- Carry the tool axis drive of a robot wrist from a mitre wheel down to a reducer's input gear, round a cable tube of 50 mm outside diameter that turns slowly with the tool.
- Datum: the shoulder of the input gear's sleeve. Above it stands a 64.06 mm journal, 16 mm long, with a fixed 8 mm key whose top is 34.5 mm from the axis.
- A 65 × 85 × 10 mm ball bearing lies from 65 to 75 mm above the datum.
- The mitre wheel's 65 mm bore reaches from 75 to 100 mm. A low key, 8 × 5 × 18 mm, locks it.
- The housing bore round all this is 85 mm.
- Torque peaks at 57 N m, at up to 1,820 rpm. The wheel pushes down with about 0.4 kN.
- 500 a year.

Torque hardly matters here: in a section of 65 by 54 mm, 57 N m gives about 2 MPa of shear. The cable tube and the bearing set the sizes. A 54 mm bore clears the cable tube by 2 mm all round, and the bearing fixes 65 mm outside.

The lower end opens to 64 mm for 16 mm and presses on the sleeve's journal. A slot takes the sleeve's key. That end is thickened to 80 mm, which leaves 5 mm of metal behind the slot and 2.5 mm to the housing.

Above it the tube is 70 mm across up to a shoulder at 65 mm. The wheel's thrust passes through the bearing's inner ring to this shoulder, then down the wall to the sleeve. The low key is sunk only 3 mm, because a standard one would leave even less than the 2.5 mm of wall that remains. The tube is turned from 42CrMo4, and its keyseat is milled. The slot for the sleeve's key has to be cut with a slotting tool, and a slot that ended blind in the bore would stop it against 3 mm of solid metal, with no room to run out. So a relief groove is turned in the bore first, 71 mm in diameter and from 16 to 19 mm above the datum. It starts where the sleeve's journal ends, reaches 0.3 mm beyond the slot's corners, which lie 35.2 mm from the axis, and still leaves 4.5 mm of wall.

The part in CadQuery (millimetres):

```python
"""Drive tube."""

import cadquery as cq

LEAD = 0.6
SNUG = 0.02
B6813 = (65, 85, 10)
SLEEVE_SEAT = 64
SLEEVE_KEYWAY = (8, 35)
LOW_KEY = (18, 8, 5)
LOW_KEY_SUNK = 3
DRIVE_TUBE_KEY = (65, 88, LOW_KEY_SUNK)
DRIVE_TUBE_BEARING, DRIVE_TUBE_SLOT = 65, 17
SLOT_RELIEF = (71, 16)  # diameter and start of the groove in which the slotting tool runs out

seat = SLEEVE_SEAT / 2
journal = (B6813[0] + SNUG) / 2
DRIVE_TUBE = [
    (seat + LEAD, 0), (39, 0), (40, 1),
    (40, 21), (37, 24), (35, 24),
    (35, DRIVE_TUBE_BEARING), (journal, DRIVE_TUBE_BEARING),
    (journal, 99 - LEAD), (journal - LEAD, 99),
    (27 + LEAD, 99), (27, 99 - LEAD),
    (27, 19), (SLOT_RELIEF[0] / 2, 19),
    (SLOT_RELIEF[0] / 2, SLOT_RELIEF[1]), (seat, SLOT_RELIEF[1]),
    (seat, LEAD),
]

tube = cq.Workplane("XZ").polyline(DRIVE_TUBE).close().revolve(360, (0, 0), (0, 1))

shaft, key_z, sunk = DRIVE_TUBE_KEY
key = (
    cq.Workplane("YZ", origin=(shaft / 2 - sunk, 0, key_z))
    .slot2D(LOW_KEY[0], LOW_KEY[1], 90)
    .extrude(LOW_KEY[2])
)

wide, to = SLEEVE_KEYWAY
keyway = cq.Workplane("XY").box(to, wide, DRIVE_TUBE_SLOT, centered=(False, True, False))

result = tube.cut(key).cut(keyway)
```
